On the outside of the habitat's hatch, something must carry the latch bar and the pull handle. Four a year.

Origin: hatch centre, on its outer face; x toward the latch side, y up. The hatch is 4 mm sheet and ends at x = 485. The fixed frame lies 6 mm behind its outer face.

- Brace behind the hatch: M5 threads at x = 335 and 365, y = 108 and 148. It ends at x = 440.
- Latch bar: 24 wide, lies on your part, turns on a 12 mm shaft at (425, 35). It rests level and lifts by 90°, where it needs a stop.
- Keeper on the frame: x = 502 to 542, y = -4 to 60. It must stay clear as the hatch swings.
- Handle: M5 threads in its feet at (510, 125) and (510, 235), for a gloved hand.

When towing, 1 kN pulls at the hatch's centre; about 490 N of it reaches the latch bar.

The handle's feet lie beyond the hatch's edge and the keeper sits just below them, so the plate is an odd but flat shape. I cut it by laser from 6 mm 6061-T6.

A tongue carries the four screws that pass through plate and hatch into the brace. Above y = 100 the plate overhangs the hatch to x = 535. The handle's screws go in there from behind, where their low heads fit the 6 mm gap to the frame. Below that height the plate stops at x = 483, 19 mm short of the keeper.

The keeper holds the bar with 490 N, 97 mm beyond the shaft. That bends the plate at the shaft with 48 N m, on about 83 mm of width beside the hole: 95 MPa, without counting the hatch beneath.

The shaft gets a 12.3 hole. An M5 thread at (408.75, 80) takes a cap screw, whose 8.5 mm head meets the side of the bar when it stands upright.

The part in OpenSCAD (millimetres):

```openscad
// Latch plate.

$fn = 96;

CLEAR = 5.5;  // M5
LATCH_PLATE_SCREWS = [for (x = [335, 365], y = [108, 148]) [x, y]];
BAR_PIVOT = [425, 35];
HANDLE_AT = [510, 180];
HANDLE_SPAN = 110;
HATCH_PLATE_T = 6;
LATCH_SHAFT_D = 12;
eps = 0.01;

HANDLE_SCREWS = [for (side = [1, -1]) HANDLE_AT + [0, side * HANDLE_SPAN / 2]];
BAR_STOP = BAR_PIVOT + [-16.25, 45];

function xy(corner) = [corner[0], corner[1]];
function unit(v) = v / norm(v);

// An arc that rounds the square corner p, between its neighbours a and b.
function rounded(a, p, b, radius) =
    let (u = unit(a - p), v = unit(b - p), steps = $fn / 4)
    [for (i = [0 : steps])
        let (t = 90 * i / steps)
        p + radius * (u * (1 - sin(t)) + v * (1 - cos(t)))];

// A face through square corners [x, y, radius].
module outline(corners) {
    n = len(corners);
    polygon([
        for (i = [0 : n - 1])
            each rounded(xy(corners[(i + n - 1) % n]), xy(corners[i]),
                         xy(corners[(i + 1) % n]), corners[i][2])
    ]);
}

module drill(places, diameter, depth) {
    for (place = places)
        translate([place[0], place[1], -eps])
            cylinder(d = diameter, h = depth + 2 * eps);
}

difference() {
    linear_extrude(HATCH_PLATE_T)
        outline([[400, 5, 8], [483, 5, 4], [483, 100, 6], [535, 100, 10], [535, 258, 10],
                 [385, 258, 10], [385, 165, 8], [318, 165, 12], [318, 91, 12], [400, 91, 8]]);
    drill(concat(LATCH_PLATE_SCREWS, HANDLE_SCREWS), CLEAR, HATCH_PLATE_T);
    drill([BAR_PIVOT], LATCH_SHAFT_D + 0.3, HATCH_PLATE_T);
    drill([BAR_STOP], 5, HATCH_PLATE_T);
}
```
